- The job: finish the nose of a drone's hinged canopy below its edge, and carry the hinge.
- Datum: the hinge's axis, which runs across; mm.
- Canopy: a formed ABS shell 1.3 thick. Its level lower edge is 13 above the axis, and its nose is about 19 forward and 156 wide.
- Hinge bracket on the body: 59.4 wide, centred, with a knuckle 5 round the axis. A 4 mm pin enters it from each side and must stay with the canopy.
- Body: its nose edge runs across, 14 behind the axis and 4 below it. Beyond 45 from the middle it curves forward, to 12.8 behind the axis at 57.
- The canopy opens 105°, tail up.
- Load: the canopy's weight, under 10 N, and handling.
- Rain and sun.
- 60 a year.

Below the canopy's edge the nose has to tuck back toward the body, an undercut that a formed sheet can't follow. At 60 a year I sinter this piece in PA12 and bond it on.

A tongue 120 mm wide and 2.9 mm thick reaches 16 mm up inside the canopy and gives the bond its area. Below the edge the skin, about 3 mm thick, continues the nose and slopes back 13 mm to its bottom, 11 mm under the axis. The bottom edge stays within about 12.5 mm of the axis, so it swings past the body's edge at 14 mm. It is tightest at the bottom's rear corners, 57 mm from the middle: there the body comes within 13 mm of the axis and leaves about 0.5 mm, so try the first one there before bonding it.

Two lugs, 9 mm wide, stand just outside the bracket. Their 4.3 mm holes leave room for adhesive, so the pins stay with the canopy. The floor is notched between the lugs, where the bracket comes through.

The tongue runs on at its full 2.9 mm for 4 mm down behind the skin. If the hollow below the edge cut away this root, the tongue would be joined to the skin by a strip only 0.9 to 1.3 mm thick. In bending that has a tenth to a fifth of the strength of the 2.9 mm tongue, and handling can snap it.

The part in CadQuery (millimetres):

```python
"""Canopy lip. The canopy's nose below its edge, which hangs in front of the body and carries the hinge lugs.
Drawn in the drone's frame: z is up, the nose points to -y, and the hinge's axis lies along x at y = -222, z = 677."""

import math
import cadquery as cq

GLUE = 0.1
CANOPY_Z, CANOPY_WALL, LIP_Z = 690, 1.3, 666
CANOPY_ROWS = [(680, -243, 77, 145, -139, 188, 167, 100, 106, 184, 205), (705, -238, 79.5, 144, -133, 185, 164, 100, 104, 181, 202),
               (735, -228, 84, 145, -122, 179, 161, 102, 103, 179, 199), (770, -202, 92, 146, -104, 167, 154, 105, 102, 175, 194),
               (800, -165, 99, 145, -86, 154, 145, 108, 100, 169, 186), (835, -98, 104, 137, -52, 141, 134, 110, 98, 160, 174)]
HINGE_Y = -222
HINGE_Z = 677
HINGE_X = 30
HINGE_LUG_W = 9
HINGE_PIN_D = 4
LIP_NOTCH_Y = -224


def mirrored(half):
    """The whole outline from its half at +x."""
    return half + [(-p[0], *p[1:]) for p in half[::-1] if p[0]]


def slab(x0, x1, y0, y1, z0, z1):
    return cq.Workplane("XY", origin=(x0, y0, z0)).box(x1 - x0, y1 - y0, z1 - z0, centered=False)


def eased(corners, cuts):
    """A closed wire through the corners, each blended over its length in cuts."""
    edges, ends = [], []
    for k, (p, cut) in enumerate(zip(corners, cuts)):
        sides = corners[k - 1] - p, corners[(k + 1) % len(corners)] - p
        ends.append([p + side * min(cut / side.Length, 0.42) for side in sides])
    for k, p in enumerate(corners):
        edges += [cq.Edge.makeBezier([ends[k][0], p, ends[k][1]]), cq.Edge.makeLine(ends[k][1], ends[(k + 1) % len(corners)][0])]
    return cq.Wire.assembleEdges(edges)


def inset(points, wall):
    """An anticlockwise polygon, moved in by a wall."""
    out = []
    for k, (x, y) in enumerate(points):
        (ax, ay), (bx, by) = points[k - 1], points[(k + 1) % len(points)]
        la, lb = math.hypot(x - ax, y - ay), math.hypot(bx - x, by - y)
        na, nb = ((ay - y) / la, (x - ax) / la), ((y - by) / lb, (bx - x) / lb)
        f = wall / (1 + na[0] * nb[0] + na[1] * nb[1])
        out.append((x + (na[0] + nb[0]) * f, y + (na[1] + nb[1]) * f))
    return out


def faired(rows, between):
    """Rows at about even steps, on curves that pass through the given ones and never overshoot them."""
    steps = [math.dist(a, b) for a, b in zip(rows, rows[1:])]
    rates = [[(v - u) / h for u, v in zip(a, b)] for a, b, h in zip(rows, rows[1:], steps)]
    slopes = [rates[0], *([2 * p * q / (p + q) if p * q > 0 else 0 for p, q in zip(a, b)] for a, b in zip(rates, rates[1:])), rates[-1]]
    out = []
    for k, h in enumerate(steps):
        count = max(round(h / between), 1)
        for t in (i / count for i in range(count)):
            out.append([(1 + 2 * t) * (1 - t) ** 2 * a + t * (1 - t) ** 2 * h * p + t * t * (3 - 2 * t) * b + t * t * (t - 1) * h * q
                        for a, b, p, q in zip(rows[k], rows[k + 1], slopes[k], slopes[k + 1])])
    return out + [rows[-1]]


def canopy_skin(wall=0):
    """Faceted walls; with a wall, the room inside."""
    walls, rows = [], faired(CANOPY_ROWS, 12)
    for k, (z, nose, nose_x, shoulder_x, shoulder_y, wide, hip_x, hip_y, tail_x, tail_y, tail) in enumerate(rows):
        below, above = rows[max(k - 1, 0)], rows[min(k + 1, len(rows) - 1)]
        lean = wall * (math.hypot(1, (above[1] - below[1]) / (above[0] - below[0])) - 1)
        half = [(0, nose + lean), (nose_x, nose + 4 + lean), (shoulder_x, shoulder_y + lean / 2), (wide, -10), (hip_x + 6, hip_y), (tail_x, tail_y + 6), (0, tail + 3)]
        cuts = [7, 8, 99, 40, 40]
        walls.append(eased([cq.Vector(x, y, z) for x, y in inset(mirrored(half), wall)], [99, *cuts, 99, *cuts[::-1]]))
    return cq.Workplane(obj=cq.Solid.makeLoft(walls))


def row(z, y, x, wall=0):
    half = [(0, y + wall), (x - wall / 2, y + 3 + wall), (x + 11 - wall, y + (12 if z < HINGE_Z - 5 else 15))]
    return cq.Wire.makePolygon([cq.Vector(px, py, z) for px, py in mirrored(half)], close=True)


nose = CANOPY_ROWS[0][1]
tongue = (
    canopy_skin(CANOPY_WALL + GLUE)
    .intersect(slab(-60, 60, nose, nose + 30, CANOPY_Z - 4, CANOPY_Z + 16))
    .cut(canopy_skin(CANOPY_WALL + 3))
)

levels = [(LIP_Z, nose + 15, 46), (HINGE_Z - 3, nose + 7, 65), (CANOPY_Z - 6, nose + 2.5, 72), (CANOPY_Z - GLUE, nose + 2, 76)]
skin = cq.Workplane(obj=cq.Solid.makeLoft([row(*level) for level in levels], True))
room = cq.Workplane(obj=cq.Solid.makeLoft([row(z + 3 * (z == LIP_Z), y, x, 3) for z, y, x in levels], True))

lug = (
    cq.Workplane("YZ", origin=(HINGE_X, 0, 0))
    .polyline([(nose + 11, HINGE_Z - 5.5), (HINGE_Y + 5.5, HINGE_Z - 5.5), (HINGE_Y + 5.5, HINGE_Z + 5),
               (nose + 11, CANOPY_Z - 1), (nose + 5, CANOPY_Z - 1), (nose + 7.5, HINGE_Z)])
    .close()
    .extrude(HINGE_LUG_W)
    .edges("|X").edges(">Y").edges("<Z").fillet(5)
    .edges("|X").edges(">Y").edges(">Z").fillet(4)
)

pin = (
    cq.Workplane("YZ", origin=(-HINGE_X - HINGE_LUG_W, HINGE_Y, HINGE_Z))
    .circle((HINGE_PIN_D + 3 * GLUE) / 2)
    .extrude(2 * (HINGE_X + HINGE_LUG_W))
)

result = (
    tongue
    .union(skin.cut(room))  # hollowed first, so that the tongue keeps its root
    .cut(slab(-HINGE_X, HINGE_X, LIP_NOTCH_Y, 0, LIP_Z, HINGE_Z))
    .union(lug)
    .union(lug.mirror("YZ"))
    .cut(pin)
)
```
